- Plug-on connection between one busbar and a copper link inside a surge arrester.
- Datum: the bar's centre line for X; Y forwards from 10 mm behind the bar's front face; Z from the case's side face.
- Bar 12 wide (X), Y 5 to 10, entering from Y 0.
- The link's leg ends in a flat face at Y 23.2, 8 to 13.5 mm wide, to be joined permanently.
- Room between mouldings: X ±11.7, Y from 1.4, Z 1.8 to 13.
- A separate steel spring presses from outside at Y 9; the grip on each edge of the bar should total about 30 N.
- Worst surge 30 kA, under a millisecond; the contact must not lift or weld.
- Mounting by hand: about 10 N of push for each edge gripped. Grease is allowed.
- 150,000 a year.

Plain copper would be too soft to stay sprung, so the clip is stamped from hard, aged CuCr1Zr strip 0.8 mm thick. Its flat bridge is welded to the link, and both are then tinned.

Two limbs grip the bar's edges. The gap is about 10.9 mm, so the bar spreads each limb 0.6 mm. The bar climbs a 12° ramp; with greased friction of 0.1 that takes 30 x 0.32 = 10 N a limb. A wider 40° mouth lies beyond it.

Three 1 mm slits divide each limb into four fingers. At 30 kA each of the eight carries 3.75 kA, which pushes it off with about 3 N against 7.5 N of grip. An undivided limb at 15 kA would see about 52 N and lift.

The slits leave 4 x 1.85 x 0.8 = 5.9 mm² of copper a limb.

CAD program (CadQuery, mm):

```python
"""Busbar contact."""

import cadquery as cq
from math import radians, tan

BAR_T = 5
BASE = 10
FOOT_OUT = 13
LINK_T = 1.2
LINK_Y = 22
CONTACT_T, CONTACT_R, CONTACT_Z, CONTACT_GAP, CONTACT_LEAN = 0.8, 1.6, (2.2, 12.6), 10.8, 11
CONTACT_FLARE = [(3.7, 12), (1.7, 40)]  # drop and angle of the ramp that a bar climbs, and of the mouth; both are greased
FINGERS, SLIT, SLIT_Y = 4, 1, 17  # eight points share a bar's current, so that none lifts
BRIDGE_Y = LINK_Y + LINK_T
SLITS = [CONTACT_Z[0] - SLIT / 2 + k * (CONTACT_Z[1] - CONTACT_Z[0] + SLIT) / FINGERS for k in range(1, FINGERS)]


def beside(line, d):
    """The corners of a line that runs at the distance d to the left of another."""
    points = [cq.Vector(x, y) for x, y in line]
    ways = [(b - a).normalized() for a, b in zip(points, points[1:])]
    normals = [cq.Vector(-w.y, w.x) for w in ways]
    return [
        p + (m + n) * (d / (1 + m.dot(n)))
        for p, m, n in zip(points, normals[:1] + normals, normals + normals[-1:])
    ]


def mirrored(*half):
    """A symmetric line from its right half."""
    return [(-x, y) for x, y in reversed(half)] + list(half)


def contact_line():
    """Two limbs that grip a bar's edges, with flared tips."""
    knee, y, bridge = (CONTACT_GAP + CONTACT_T) / 2, BASE - BAR_T / 2, BRIDGE_Y + CONTACT_T / 2
    limb = [(knee + (bridge - y) * tan(radians(CONTACT_LEAN)), bridge), (knee, y)]
    for drop, angle in CONTACT_FLARE:
        limb.append((limb[-1][0] + drop * tan(radians(angle)), limb[-1][1] - drop))
    return mirrored(*limb)


line = contact_line()
t = CONTACT_T
r = CONTACT_R
z0, z1 = CONTACT_Z

outer = beside(line, t / 2)
inner = beside(line, -t / 2)
part = (
    cq.Workplane("XY", origin=(0, 0, z0))
    .polyline(outer + inner[::-1])
    .close()
    .extrude(z1 - z0)
)

# The limbs bend outwards at the knees and ramps, and inwards at the bridge
hollow = outer[1:3] + inner[3:5] + outer[5:7]
round_side = inner[1:3] + outer[3:5] + inner[5:7]
for corners, radius in ((hollow, r), (round_side, r + t)):
    edges = [
        part.edges(cq.selectors.NearestToPointSelector((p.x, p.y, (z0 + z1) / 2))).val()
        for p in corners
    ]
    part = part.newObject(edges).fillet(radius)

slits = (
    cq.Workplane("YZ")
    .pushPoints([(0, z) for z in SLITS])
    .slot2D(2 * SLIT_Y, SLIT)
    .extrude(FOOT_OUT, both=True)
)

result = part.cut(slits)
```
